- Carries the tyre of a driven wheel on a pallet vehicle and passes the drive and brake torque to it.
- Datum: the wheel's axis and its mid-width.
- Tyre: a press-on band on a steel ring, 80 wide, bore 169.8.
- Shaft: 40 diameter, with a 12 × 8 key, 50 long, seated 5 deep and centred on the wheel.
- On the shaft it is clamped between a collar and a spacer, each 50 across, 80 apart.
- Wheel load up to 6.6 kN; braking torque 216 N m, in both directions.
- Indoor concrete floor, sometimes damp.
- 80 hubs a year.

The band needs a firm press fit, so the outside is turned to 170.1, which is 0.3 mm over the band's bore. Width is 80, the full length between collar and spacer, so the end screw clamps the hub solidly.

Torque goes through the key. At the shaft's surface 216 N m is 10.8 kN, on a flank 38 mm long and 3 mm high: 95 MPa, which C45 carries easily. The keyway is broached right through, 3.3 mm deep from the bore, leaving 0.3 mm over the key.

The hub is a plain solid ring of about 13.5 kg, turned from a sawn billet. Pockets would save weight, but they would add a milling set-up to a part that otherwise needs only a lathe and a broach. The 1 mm chamfers lead the band on.

CAD program (CadQuery, mm):

```python
"""Wheel hub. z runs along the wheel's axis from one end face; the wheel's mid-width lies at z = 40."""

import cadquery as cq

WHEEL_W = 80
HUB_D = 170
AXLE_D = 40
BIG_KEY = (12, 8, 50, 5)
HUB_KEYWAY = 3.3


def turned(profile):
    """Revolves a half section of (radius, z) about z."""
    return cq.Workplane("XZ").polyline(profile).close().revolve(360, (0, 0, 0), (0, 1, 0))


def ring_profile(outer, inner, length, edge=0.5):
    a, b = inner / 2, outer / 2
    return [(a + edge, 0), (b - edge, 0), (b, edge), (b, length - edge), (b - edge, length), (a + edge, length), (a, length - edge), (a, edge)]


def keyway(key, bore_d, z0, z1):
    return (
        cq.Workplane("XY", origin=(0, 0, z0))
        .box(bore_d / 2 + HUB_KEYWAY, key[0], z1 - z0, centered=(False, True, False))
    )


WHEEL_HUB = ring_profile(HUB_D + 0.1, AXLE_D, WHEEL_W, 1)  # 170.1, 0.3 over the band's bore of 169.8

hub = turned(WHEEL_HUB).cut(keyway(BIG_KEY, AXLE_D, 0, WHEEL_W))

result = hub
```
